Each of three planet gears in a wheel reducer turns on one of these. The carrier is a single steel disc, 7 mm thick, with 10 mm reamed holes at 38.25 mm radius. Nothing supports the planet's other side.

Take the carrier's face as datum. The planet is 14 mm wide and needs 0.3 mm of play at each end. A drawn-cup needle bearing, 12 × 18 × 12, is pressed into its bore, and the needles run directly on this part. The planet must not slide off. A flat wall stands 18.5 mm from the datum, and nothing may project beyond the carrier's back.

The carrier transmits 82 N·m at peak. The gears run in fluid grease. With three per unit, we need 1,200 a year.

Needles running straight on the pin need a hard, smooth track, while the core has to take bending. Case-hardened 16MnCr5 gives both. I turn the pin and grind the track and the press fit after hardening.

The track is 12 mm across and 14.6 mm long: the planet's 14 mm plus both end gaps. A head of 22 mm overlaps the 18 mm bearing cup and keeps the planet on. It is 1.5 mm thick, so it ends at 16.1 mm, 2.4 mm short of the wall.

On the other end a 7 mm spigot, 0.03 mm over 10 mm, is pressed into the carrier until the track's shoulder seats. That shoulder sets the end play without any measuring.

Each pin takes 82 / (3 × 0.03825) = 715 N at 7.3 mm from the carrier. On a 10 mm section that is about 53 MPa, so one-sided support is enough.

The part in FreeCAD (millimetres):

```python
"""Traction planet pin."""

import FreeCAD as App
import Part
from FreeCAD import Vector

PRESS = 0.03
END_PLAY = 0.3
HK1212 = (12, 18, 12)
DRIVE_PIN_D = 10
PIN_SPIGOT_L = 7
PIN_HEAD_T = 1.5


def rim(shape, d, z):
    """The circular edges of diameter d at height z."""
    return [
        e for e in shape.Edges
        if isinstance(e.Curve, Part.Circle)
        and abs(e.Curve.Radius - d / 2) < 1e-4
        and abs(e.Curve.Center.z - z) < 1e-4
    ]


def planet_pin(spigot, journal, head, width):
    low = -width - 2 * END_PLAY
    pin = Part.makeCylinder(head / 2, PIN_HEAD_T, Vector(0, 0, low - PIN_HEAD_T))
    pin = pin.fuse(Part.makeCylinder(journal / 2, -low, Vector(0, 0, low)))
    pin = pin.fuse(Part.makeCylinder((spigot + PRESS) / 2, PIN_SPIGOT_L))
    pin = pin.removeSplitter()
    pin = pin.makeChamfer(0.3, rim(pin, head, low - PIN_HEAD_T))
    pin = pin.makeChamfer(0.2, rim(pin, journal, 0))
    return pin.makeChamfer(0.5, rim(pin, spigot + PRESS, PIN_SPIGOT_L))


DRIVE_PLANET_W = 14

result = planet_pin(DRIVE_PIN_D, HK1212[0], 22, DRIVE_PLANET_W)
Part.show(result)
```
